The front ring of a dial gauge keeps the glass in place and must come off with a screwdriver for servicing. Datum: the front face of the glass, measuring backward.

- Glass: 99.3 mm disc, 2 mm thick, lying on the rim of a painted round case, 99.5 mm outside.
- Foam ring in front of the glass: 98.6 mm outside, 92.4 mm inside, 1.5 mm thick. It should be squeezed to 1.0 mm every time, however hard the screws are turned.
- Two M3 screws in the case wall, left and right, 12 mm back, with 5.6 mm heads.
- The dial's 82 mm scale must be fully visible and the foam hidden.
- Dusty rooms, no gap over 1 mm.
- Yearly quantity: 50,000.

Repeatable squeeze is the main demand, so the screws should clamp the ring sideways and something solid should set its depth. The skirt has two slots, 3.8 mm wide and open at the rear edge. The ring slides on until the slot ends meet the screw shanks, which leaves 1.0 mm for the foam. Slackening both screws lets it slide off again.

It is drawn from 0.5 mm DC01 steel, then trimmed, pierced and painted. The bore is 100 mm, which gives 0.25 mm a side over the case for paint and keeps the glass centred. The skirt is 18 mm long, so it carries on past the screws. Their 5.6 mm heads bridge the slots with 0.9 mm to spare on each side.

The front opening is 91 mm, wide enough for the 82 mm scale and small enough to cover the foam's 92.4 mm inner edge.

CAD program (build123d, mm):

```python
"""Bezel."""

from build123d import *

BEZEL_T = 0.5
DEPTH = 35.5
PAINT_ROOM = 0.05
BEZEL_D, BEZEL_H, BEZEL_CORNER, BEZEL_OPENING = 101, 18, 2, 91
BEZEL_SLOT = 3.8
BEZEL_SCREW_D = 3
BEZEL_SCREW_Z = 22
UP = (Align.CENTER, Align.CENTER, Align.MIN)


def end_edges(part):
    faces = part.faces().sort_by(Axis.Z)
    return [faces[0].outer_wire().edge(), faces[-1].outer_wire().edge()]


def bezel_form(inset, height):
    """The solid cap, its front at z = 0."""
    with BuildPart() as part:
        with Locations((0, 0, -height)):
            Cylinder(BEZEL_D / 2 - inset, height - inset, align=UP)
        fillet(end_edges(part)[1], BEZEL_CORNER - inset)
    return part.part


with BuildPart() as part:
    add(bezel_form(0, BEZEL_H))
    add(bezel_form(BEZEL_T, BEZEL_H), mode=Mode.SUBTRACT)
    Hole(BEZEL_OPENING / 2)
    with BuildSketch(Plane.YZ):  # pushed home, the slots' ends meet the screws and set the cushion's squeeze
        SlotCenterPoint((0, -BEZEL_H), (0, BEZEL_SCREW_Z + PAINT_ROOM - (BEZEL_SLOT - BEZEL_SCREW_D) / 2 - DEPTH), BEZEL_SLOT)
    extrude(amount=BEZEL_D, both=True, mode=Mode.SUBTRACT)

result = part.part
```
